In a hand plane, a finger wheel turns this screw to push a clamping cap away from the blade. Heights are measured from the blade's hard, flat upper face, with the screw square to it. The wheel is cast iron, 7 mm thick, with its underside at 3 mm; its 6.5 mm bore opens to 7.3 mm at the bottom. The cap's M6 x 1 hole starts at 18 mm and has full thread to 29.5 mm. The screw must climb 4.5 mm into that hole from the clamped position, with at least 6 mm engaged when clamped. Fingers apply up to 0.6 N m. Because the cap is brittle, the thrust should then stay below 500 N at a friction of 0.15. The screw must never slip in the wheel. The workshop is dusty and sometimes damp, and 10,000 are needed a year.

Friction at the foot is the way to limit the thrust. A 12 mm foot, hollowed and rounded to leave a ring 8 to 11.4 mm across, gives 600 / (0.16 + 0.15 x (3.1 + 4.9)) = about 440 N. A pointed end would give about 960 N.

The foot is 3 mm high and the wheel rests on it. The length of 25 mm puts 7 mm in the cap when clamped, and still ends within full thread after 4.5 mm of travel.

The shape is headed from 23MnB4 wire, and thread and knurl are rolled. The shank is 6.45 mm and pilots in the bore. A straight knurl, 6.6 mm over its crests and 4 mm long, bites the iron. Even at 0.065 mm under size it is larger than the 6.5 mm bore. Hardening to class 10.9 lets it cut its own grooves, and blackening gives some protection from rust.

The model, in CadQuery:

```python
"""Stem. Ring-faced foot, knurled shank for the wheel, and rolled thread."""

import cadquery as cq

FOOT_D, FOOT_H, HEADED_R = 12, 3, 0.3
RING_D, RING_DEPTH = 8, 0.5  # the foot bears on a ring, whose friction takes half of the hand's torque
THREAD_D, PITCH, THREAD_FROM, STEM_L = 6, 1, 12.5, 25  # ISO metric M6 x 1
BLANK_D = 5.3  # pitch diameter, class 6g
SHANK_D, KNURL_D, KNURL_L = 6.45, 6.6, 4  # a straight knurl of 0.3 pitch rises from the shank, whose plain end is the pilot
WHEEL_T = 7
KNURL_FROM, SHANK_TOP = FOOT_H + 1, FOOT_H + WHEEL_T

# knurl and thread are drawn plain, over their crests
knurl = cq.Workplane("XY", origin=(0, 0, KNURL_FROM)).circle(KNURL_D / 2).extrude(KNURL_L)
thread = (
    cq.Workplane("XY", origin=(0, 0, THREAD_FROM))
    .circle(THREAD_D / 2)
    .extrude(STEM_L - THREAD_FROM)
    .faces(">Z")
    .edges()
    .chamfer(PITCH / 2)
)

stem = (
    cq.Workplane("XZ")
    .polyline([
        (0, RING_DEPTH), (RING_D / 2 - RING_DEPTH, RING_DEPTH), (RING_D / 2, 0), (FOOT_D / 2, 0), (FOOT_D / 2, FOOT_H), (SHANK_D / 2, FOOT_H),
        (SHANK_D / 2, SHANK_TOP), (BLANK_D / 2, SHANK_TOP + PITCH), (BLANK_D / 2, THREAD_FROM), (0, THREAD_FROM),
    ])
    .close()
    .revolve(360, (0, 0, 0), (0, 1, 0))
    .edges("%CIRCLE")
    .filter(lambda e: e.radius() > RING_D / 2 + HEADED_R or abs(e.Center().z - FOOT_H) < 1e-6)
    .fillet(HEADED_R)
    .union(knurl)
    .union(thread)
)

result = stem
```
